This is the swinging arm that carries the jaw of a pneumatic welding clamp. Datum: its pivot axis, with x forward and z up, in the closed position.

- Pivot: 16 mm pin in an 18 mm bush, 20 mm long.
- Link pin: 18 mm, in a 20 mm bush 20 mm long, at x 4.6, z -42.0. It pushes with 7.6 kN.
- Guide: body cheeks 20.15 mm apart, down to z -89.5. The slot's floor is at x -11 up to z -31, then leans back to x -14.7 at the height of the pivot.
- Closing stop: a 24 mm hard steel sleeve comes down onto the arm, centred at x 45.6, z -53.4. Its path there is square to a line falling 15 degrees forward.
- Jaw: on a rear-facing flat centred at x -9.5, z -99.5, with one M8 screw and two 4 mm dowels at opposite corners of a 10 (high) x 12 mm rectangle. Reaction 3 kN forward.
- 400 a year.

The arm is a flat lever guided on both sides, so I cut it from C45 plate and mill the profile. Both faces are ground to 20 mm, which leaves 0.15 mm between the cheeks. Edge chamfers of 0.8 mm lead it into the slot.

The worst section is at the link pin. The jaw force acts 57.5 mm below it and gives 172 N m. The profile is about 34 mm wide there; with the 20 mm bore taken out, the stress is about 80 MPa.

A heel in front forms the stop. Its upper face falls at 15° and lies 12 mm under the sleeve's centre, so the sleeve lands squarely. I induction-harden this shoulder because it is struck at every closing.

The back is straight at x -9.5, 1.5 mm off the slot's floor. The arm ends at z -108.5, which leaves a flat 19 mm high below the cheeks for the jaw. The M8 thread is 16 mm deep.

The model, in build123d:

```python
"""Arm. The jaw's seat faces the work, so the clamping force presses the jaw and its shims onto it.
Origin at the crank pivot A, 23 mm behind and 35 mm below the arm pivot; x forward, y up, z across from mid-thickness."""

import math
from build123d import *

D = Vector(23, 35)  # arm pivot
CRANK_THROW, CRANK_DROP = 71, 15
C = Vector(CRANK_THROW, 0).rotate(Axis.Z, -CRANK_DROP)  # toggle pin
LINK_PITCH = 42.5
LINK_DROP = CRANK_DROP + 0.5  # the toggle rests just past centre
E = C - Vector(LINK_PITCH, 0).rotate(Axis.Z, -LINK_DROP)  # link pin
LEAD = 0.5
BREAK = 0.3
DRILL_POINT = 140
COARSE = {5: 0.8, 8: 1.25, 10: 1.5}
BUSH_OD = 18
LINK_BUSH_OD = 20
ARM_T, ARM_CHAMFER = 20, 0.8  # the chamfer leads it in between the cheeks
ARM_BACK, ARM_FRONT, ARM_END = 13.5, 44, -73.5
ARM_NECK, ARM_HEEL = -64.5, (71, -38.5)
ARM_WAIST, ARM_BOSS_R, ARM_FILLET = 48, 13, 8
JAW_SCREW, JAW_DEPTH = 8, 16  # the user's jaw seats on the arm's back, below the cheeks
JAW_DOWEL, JAW_DOWEL_DEPTH, JAW_DOWEL_UP, JAW_DOWEL_ASIDE = 4, 9, 5, 6  # two, across the screw
SLEEVE_OD = 24
JAW_SEAT = Vector(ARM_BACK, ARM_NECK)
JAW_DOWELS = [JAW_SEAT + Vector(0, way * JAW_DOWEL_UP, way * JAW_DOWEL_ASIDE) for way in (1, -1)]


def rounded(*corners):
    """A flat outline through corners (x, y) or (x, y, radius)."""
    face = Face(Wire.make_polygon([c[:2] for c in corners]))
    for x, y, radius in (c for c in corners if len(c) == 3):
        face = face.fillet_2d(radius, [face.vertices().sort_by_distance((x, y, 0))[0]])
    return face if face.normal_at().Z > 0 else -face


def section(*points):
    """Half the section of a turned piece, from points (diameter, z)."""
    return Face(Wire.make_polygon([(d / 2, 0, z) for d, z in points]))


def both_ends(*points):
    """Points (diameter, z) of one end of a symmetric piece, followed by those of the other end."""
    return [*points, *((d, -z) for d, z in reversed(points))]


def under_toggle_line(x, distance):
    """The point at x that lies so far under the line A-C."""
    return x, -x * math.tan(math.radians(CRANK_DROP)) - distance / math.cos(math.radians(CRANK_DROP))


def touching(point, centre, radius, side):
    """Where a line from point touches a circle, to the left (1) or right (-1) of it."""
    way = Vector(point) - centre
    spot = centre + way.normalized().rotate(Axis.Z, -side * math.degrees(math.acos(radius / way.length))) * radius
    return spot.X, spot.Y


def point_length(d):
    return d / 2 / math.tan(math.radians(DRILL_POINT / 2))


def core(d):
    """The tap drill of a coarse thread."""
    return round(d - COARSE[d] + 0.01, 1)


def drilled(d, depth, lead=0):
    """The room of a drilled hole under z = 0, with its point and lead-in."""
    mouth = [(d + 2 * lead, 0), (d, -lead)] if lead else [(d, 0)]
    return Solid.revolve(section((0, 0), *mouth, (d, -depth), (0, -depth - point_length(d))), 360, Axis.Z)


def tapped(d, length, drill=None, depth=None):
    """The room of a blind tapped hole under z = 0: the thread at its major diameter, then the rest of the drilling."""
    drill, depth = drill or core(d), depth or length + 2 * COARSE[d]
    return Solid.revolve(section((0, 0), (d, 0), (d, -length), (drill, -length), (drill, -depth), (0, -depth - point_length(drill))), 360, Axis.Z)


def seat(d, length, lead=LEAD):
    """The room of a through bore about z = 0, with a lead-in at both ends."""
    return Solid.revolve(section(*both_ends((0, length / 2), (d + 2 * lead, length / 2), (d, length / 2 - lead))), 360, Axis.Z)


def arm_outline():
    back, waist = (ARM_BACK, 0), (ARM_WAIST, E.Y)
    with BuildSketch() as outline:
        add(rounded((ARM_BACK, ARM_END), (ARM_FRONT, ARM_END), (ARM_FRONT, ARM_NECK, ARM_FILLET), (*ARM_HEEL, 3),
                    (*under_toggle_line(ARM_HEEL[0], SLEEVE_OD / 2), 1), (*under_toggle_line(ARM_WAIST, SLEEVE_OD / 2), ARM_FILLET),  # the closing stop
                    (*waist, 20), touching(waist, D, ARM_BOSS_R, -1), touching(back, D, ARM_BOSS_R, 1), (*back, 20)))
        with Locations(D):
            Circle(ARM_BOSS_R)
    return outline.face()


with BuildPart() as arm:
    extrude(arm_outline(), ARM_T / 2, both=True)
    chamfer(arm.faces().filter_by(Plane.XY).edges(), ARM_CHAMFER)
    for pivot, d in ((D, BUSH_OD), (E, LINK_BUSH_OD)):
        with Locations(pivot):
            add(seat(d, ARM_T), mode=Mode.SUBTRACT)
    with Locations(Plane(JAW_SEAT, z_dir=(-1, 0, 0))):
        add(tapped(JAW_SCREW, JAW_DEPTH), mode=Mode.SUBTRACT)
    with Locations(*(Plane(p, z_dir=(-1, 0, 0)) for p in JAW_DOWELS)):
        add(drilled(JAW_DOWEL, JAW_DOWEL_DEPTH, BREAK), mode=Mode.SUBTRACT)

result = arm.part
```
